Please design the plate that clamps a quadcopter's four arms from below. The arms are 13.5 mm wide and lie on the diagonals, meeting at the craft's centre, which is the datum. A larger plate lies on top of them and reaches radius 40 mm.

M3 button-head screws pass up through your plate, one pair to an arm, at radii 21.6 and 35 mm. Their heads are the craft's feet.

At full throttle each motor lifts with 22 N at radius 145 mm. The arm pivots on the upper plate's rim, and its root, at about radius 7 mm, pushes down on yours with 22 × 105 / 33 = 70 N.

The craft is over its weight target, so keep the plate small. The shop has no carbon sheet. Quantity: 3,000 a year.

Four roots pressing down near the middle, held up by four screws, make this a small plate in bending. I cut it from 2.5 mm phenolic laminate on the router.

The core is a 32 mm square. From it, four 10 mm wide lobes run out along the arms to radius 40, level with the upper plate's rim, so the arm is gripped on both faces beyond its outer screw. The inner corners between lobes are rounded to 5 mm.

Taking the root load at radius 7 and the support at 21.6, the moment is 70 × 14.6 = 1,020 N mm for each arm. The weakest cut runs through the centre hole, parallel to a side of the core. Two arms bend it, each at 45°, with 2 × 1,020 × cos 45° = 1,440 N mm, and only 32 − 12 = 20 mm of sheet resists. That gives 69 MPa, under the 100 MPa or so that the laminate bears. The hole's edge sees more than this mean, but the sum is harsh: it puts the whole push at the root's tip, though the arm also bears on the plate beside its inner screw. It also ignores the help of the screws' clamping.

All eight screw holes are 3.2 mm clearance holes. A 12 mm hole opens the centre.

The model, in build123d:

```python
"""Clamp plate."""

from math import hypot, sqrt
from build123d import *

PLATE_T = 2.5
ARM_SCREW_R = 35
STACK = 30.5  # standard flight stack: four M3 on a 30.5 mm square
STACK_R = STACK / sqrt(2)
M3_CLEAR = 3.2
CLAMP_CORE, CLAMP_LOBE_W, CLAMP_HOLE_D = 32, 10, 12

with BuildPart() as plate:
    with BuildSketch() as plan:
        Rectangle(CLAMP_CORE, CLAMP_CORE)
        for heading in (45, 135):
            SlotCenterToCenter(2 * ARM_SCREW_R, CLAMP_LOBE_W, rotation=heading)
        fillet([v for v in plan.vertices() if hypot(v.X, v.Y) < STACK_R], 5)
    extrude(amount=PLATE_T)
    with Locations((0, 0, PLATE_T)):
        Hole(CLAMP_HOLE_D / 2)
        for r in (STACK_R, ARM_SCREW_R):
            with PolarLocations(r, 4, start_angle=45):
                Hole(M3_CLEAR / 2)

result = plate.part
```
